This is the cylinder of a valve's air drive, 1,800 a year, shut for good at both ends and washed down daily. From its lower end as zero, the floor closes it at 0 with a 100.9 mm plug, 3 mm high, and the head at 156 mm with a 99.9 mm lip that reaches 3 mm down; both are 104 mm outside. A piston with an O-ring, 100.8 mm across before it is squeezed, goes in from below; the ring's middle works between 92 and 143 mm, its groove is 4 mm wide, and air at 5 bar must reach either side of the piston through G1/8 elbows on one side of the cylinder.

Five bar asks little of the wall: at 2 mm the hoop stress is 0.5 × 50 / 2 = 12.5 N/mm², and at the 1.5 mm left round the wider lower end it is 0.5 × 50.5 / 1.5 = 16.8 N/mm². But 2 mm can't hold a G1/8 thread, so the barrel is an investment casting in 304 with two 15 mm bosses in one piece with it. The ends are laser welded to floor and head.

The bore is honed to 100 mm. Its lowest 22 mm are 101 mm wide, so the O-ring passes the lower air hole without being pressed into it.

The ports sit at 15 and 144 mm. Each opens into the cylinder through a 3 mm hole, 2.7 mm above the port's middle. At the upper port this matters: the hole starts at 145.2 mm, just above the O-ring's groove at its highest. A hole on the port's centre would lie across it.

The part in CadQuery (millimetres):

```python
"""Actuator barrel."""

import cadquery as cq

RUN = 0.2
EDGE = 0.5
G8_D = 9.73
G8_CORE = 8.8
G8_DEPTH = 8.5
ACTUATOR_D = 104
CYLINDER_BORE = 100
HEAD_BORE = 95
FOOT_SEAM_Z = 402
SEAM_Z = 558
CYLINDER_Z, BARREL_MOUTH_D = 426, 101  # the wider mouth lets the piston seal pass the air hole unharmed
PORT_ZS = {1: 546, 2: 417, 3: 574}  # heights in the whole valve, like every _Z here; 1 feeds the piston from above, 2 from below, 3 is in the head
PORT_R = 61.5
PORT_BOSS_D = 15
PORT_DRILLED = 10
AIR_HOLE_D, AIR_HOLE_RISE = 3, 2.7  # a port opens above its middle, out of the way of the piston seals


def g8_port(depth=PORT_DRILLED):
    # ISO 228 G1/8, from z = 0 down
    return (
        cq.Workplane("XZ")
        .polyline([
            (0, 0), (G8_D / 2 + RUN, 0), (G8_D / 2, -RUN), (G8_D / 2, -G8_DEPTH), (G8_CORE / 2, -G8_DEPTH), (G8_CORE / 2, -depth), (0, -depth)])
        .close()
        .revolve(360, (0, 0, 0), (0, 1, 0))
    )


def port_plane(number, datum):
    """An upright plane at the port's seat that looks outward; its y runs up."""
    return cq.Plane(origin=(-PORT_R, 0, PORT_ZS[number] - datum), xDir=(0, -1, 0), normal=(-1, 0, 0))


def with_bosses(body, seats):
    """The barrel's body with a boss under each of the elbows' seats."""
    for seat in seats:
        boss = cq.Workplane(seat).circle(PORT_BOSS_D / 2).extrude(-(PORT_R - BARREL_MOUTH_D / 2 - RUN))
        z = seat.origin.z
        # the seam between the boss and the barrel's outside
        seam = cq.selectors.BoxSelector(
            (-ACTUATOR_D / 2 - 0.1, -PORT_BOSS_D / 2, z - PORT_BOSS_D / 2),
            (-BARREL_MOUTH_D / 2, PORT_BOSS_D / 2, z + PORT_BOSS_D / 2))
        body = body.union(boss).edges(seam).fillet(1)
    return body


def air_port():
    air_hole = (
        cq.Workplane("XY")
        .center(0, AIR_HOLE_RISE)
        .circle(AIR_HOLE_D / 2)
        .extrude(-(PORT_R - HEAD_BORE / 2 + EDGE))
    )
    return g8_port().union(air_hole)


datum, outer, bore, mouth = FOOT_SEAM_Z, ACTUATOR_D / 2, CYLINDER_BORE / 2, BARREL_MOUTH_D / 2
seats = [port_plane(1, datum), port_plane(2, datum)]
height = SEAM_Z - datum
barrel = (
    cq.Workplane("XZ")
    .polyline([
        (mouth, RUN), (mouth + RUN, 0), (outer, 0), (outer, height), (bore + RUN, height), (bore, height - RUN),
        (bore, CYLINDER_Z - datum), (mouth, CYLINDER_Z - 2 - datum)])
    .close()
    .revolve(360, (0, 0, 0), (0, 1, 0))
)
barrel = with_bosses(barrel, seats)
for seat in seats:
    barrel = barrel.cut(cq.Workplane(obj=air_port().val().moved(cq.Location(seat))))

result = barrel
```
